In a toy's spring motor, the outer end of the mainspring needs something fixed to pull on.

- Two steel plates, each 0.6 mm thick, stand 16.0 mm apart inside. Each has a 2.2 mm hole for this part, in line.
- The spring's end is a loop 10 mm wide that closes round it. The loop begins 0.3 mm from one plate, and can be formed to suit anything up to 3 mm across.
- Worst load: a forced key makes the spring pull sideways with 58 N, spread over the loop's width.
- The second plate is lowered over this part and five others at once, so it must find its hole easily.
- It must not fall out once the plates are joined, and must not clamp them.

16,000 are needed each year.

A round pin with a shoulder at each end is captive between the plates without any fastening. The body is 2.5 mm wire, 15.6 mm long, which leaves 0.4 mm of play in the 16.0 mm gap. The ends are tenons of 2.1 mm, 0.1 under the holes, and stand about 0.5 mm through the plates.

The pull lies nearer one plate, which carries 38 of the 58 N. The largest moment is about 150 N mm, and a 2.5 mm section has 1.53 mm³, so the post bends with 98 MPa. Mild C10C takes that without hardening.

Cold heading fits: both tenons are reduced from the wire in one pass, and pointed in the next. The points narrow to 1.7 mm, so the second plate drops on with half a millimetre to spare. Both ends are alike, so the pin can't be put in the wrong way round. It is tumbled and oiled.

The part in CadQuery (millimetres):

```python
"""Anchor post."""

import cadquery as cq

PLATE_X = 8
END_PLAY = 0.2
SHOULDER_X = PLATE_X - END_PLAY
POST_D, TENON_D = 2.5, 2.1  # body and tenons
PIVOT_L = 1.3
LEAD_IN = 0.2
HUB_X = SHOULDER_X + PIVOT_L

result = (
    cq.Workplane("XY")
    .cylinder(2 * SHOULDER_X, POST_D / 2)
    .union(cq.Workplane("XY").cylinder(2 * HUB_X, TENON_D / 2))
    .faces("<Z or >Z")
    .edges()
    .chamfer(LEAD_IN)
)
```
